- Job: locks a robot joint's motor when power fails, by rising between the arms of a four-armed wheel.
- Heights count from the floor of its guide, a blind bore 10 mm across and 8.5 mm deep in an aluminium plate.
- The wheel lies from 9.2 to 11.7 mm. With the joint free, its arm tips pass 2.1 mm from the pin's axis.
- A solenoid rod, 1.5 mm across, pushes down on the pin. Its end stops at 20.5 mm under power and must always reach its own stop first.
- Released, the pin rises 3.5 mm, until it meets a circuit board at 24 mm, round the 2 mm hole that passes the rod.
- A coil spring, 5 mm across, stands on the guide's floor. It is 6.5 mm long with the pin down and pushes with 0.3 to 0.8 N.
- Side load from an arm: up to 175 N.
- 24,000 a year.

The pin has to block the wheel when up and let it spin when down, so it has two diameters. The 9.88 mm body ends at 8.5 mm, flush with the guide. Raised, it reaches 12 mm, past the wheel's whole thickness, and 4.5 mm of it stays guided. Above it a 3 mm stalk clears the passing arm tips by 0.6 mm and meets the solenoid rod at 20.5 mm.

The underside starts at 0.5 mm. The pin therefore never lands on the floor before the solenoid has seated. A 5.6 mm bore from below houses the spring, with its ceiling at 6.5 mm.

An arm's flat flank, 2.5 mm thick, presses on the round body with 0.418 × √(175 × 210,000 / (2.5 × 4.94)) = 720 MPa. That calls for hardened steel, here C45. Every surface is round about one axis, so the pin is turned from bar.

The part in CadQuery (millimetres):

```python
"""Brake pin. z = 0 is its guide's floor. It stays clear of that, so the solenoid's plunger always seats on its pole."""

import cadquery as cq

PIN_D = 10
PIN_BODY = 8.5
PIN_STALK_D = 3
PIN_L = 20.5
PIN_SPRING_D = 5
PIN_SPRING_L = 6.5
OVERTRAVEL = 0.5  # gap under the pin; the circuit board's height and the pin's length stray 0.3 together

r, stalk, bore = PIN_D / 2 - 0.06, PIN_STALK_D / 2, PIN_SPRING_D / 2 + 0.3

result = (
    cq.Workplane("XZ")
    .moveTo(bore, OVERTRAVEL)
    .lineTo(r - 0.3, OVERTRAVEL)
    .lineTo(r, OVERTRAVEL + 0.3)
    .lineTo(r, PIN_BODY - 0.3)
    .lineTo(r - 0.3, PIN_BODY)
    .lineTo(stalk + 0.5, PIN_BODY)
    .tangentArcPoint((-0.5, 0.5))
    .lineTo(stalk, PIN_L - 0.3)
    .lineTo(stalk - 0.3, PIN_L)
    .lineTo(0, PIN_L)
    .lineTo(0, PIN_SPRING_L)
    .lineTo(bore - 0.5, PIN_SPRING_L)
    .tangentArcPoint((0.5, -0.5))
    .close()
    .revolve(360, (0, 0, 0), (0, 1, 0))
)
```
